The robot's first axis is hollow, and twelve motor cables run through its middle in a bundle about 66 mm across. Something must keep them off the gear that spins round them at up to 670 rev/min, and keep the gearbox's grease in.

Heights are from the base's mounting face:
- 180 to 210 mm: a bore of 86 mm in the fixed base, which carries the part.
- 303 to 372 mm: the spinning gear, bore 90 mm.
- 380 to 390 mm: a lip seal for an 86 mm shaft, fixed in the turret, which swings 170° each way.
- From 390 mm on: a hole of 92 mm through the turret, wide enough to fit the part from that side.

The cables twist and rub as the turret swings, so leave them as much room as you can. Five a year.

One straight tube does all three jobs: it sits in the base, passes through the gear and gives the seal its running surface. The base's bore and the seal both ask for 86 mm, so the outside is a single diameter turned in one pass from C45 tube. Turning leaves a fine spiral that would carry grease past the lip, so the last 20 mm at the seal's end must then be plunge-ground to 86 mm, with a finish of Ra 0.2 to 0.8.

The turned diameter, shown in the model from end to end, is 86.08 mm, which makes it a drive fit in the base with no screws. It clears the spinning gear by just under 2 mm all round. The bore is 80 mm, leaving a wall of 3 mm and about 7 mm of room on each side of the bundle.

At 222 mm long, the tube reaches 6 mm past the base's bore at one end and 6 mm past the seal at the other. Both ends taper by 0.8 mm over 2 mm, to start the tube in its bore and to pass the seal's lip without cutting it. The tube must go in from the turret's side, through the seal and the gear: from the base's side, the seal's track would be dragged through the tight bore and scored. The steel is blackened.

The bore's edge at each end, where the cables bend and rub, is rounded to a radius of 1.5 mm and polished: a sharp one could cut through their sheaths. The rounding takes 1.5 mm of each end face's 2.2 mm, and leaves 0.7 mm flat.

The model, in build123d:

```python
"""Cable tube; z = 0 is its end in the base, 174 mm from the base's mounting face, and z runs toward the seal."""

from functools import cache
from build123d import *

LEAD_IN = 0.8
CABLE_TUBE_D = 86
CABLE_BORE = 80


def outline(*points):
    """A polygon; a third number rounds that corner."""
    area = sum(a[0] * b[1] - a[1] * b[0] for a, b in zip(points, points[1:] + points[:1]))
    with BuildSketch() as sketch:
        Polygon(*[p[:2] for p in (points if area > 0 else points[::-1])], align=None)
        for p in points:
            if len(p) > 2:
                fillet(sketch.vertices().sort_by_distance((*p[:2], 0))[0], p[2])
    return sketch.sketch


def turned(*profile, on=Plane.XY, mode=Mode.ADD):
    """A revolve of (radius, z) points."""
    revolve(Plane(on.origin, on.x_dir, -on.y_dir) * outline(*profile), Axis(on.origin, on.z_dir), mode=mode)


CABLE_TUBE_LENGTH, DRIVEN_IN = 222, 0.08  # thin-walled pieces are this much over their bores
CABLE_TUBE_EDGE = 1.5  # radius at both ends of the bore, polished, where the cables bend and rub


@cache
def make_cable_tube():  # keeps the harness off the J1 centre gear
    r, bore = (CABLE_TUBE_D + DRIVEN_IN) / 2, CABLE_BORE / 2
    with BuildPart() as part:
        turned((bore, 0, CABLE_TUBE_EDGE), (r - LEAD_IN, 0), (r, 2), (r, CABLE_TUBE_LENGTH - 2), (r - LEAD_IN, CABLE_TUBE_LENGTH),
               (bore, CABLE_TUBE_LENGTH, CABLE_TUBE_EDGE))
    return part.part


result = make_cable_tube()
```
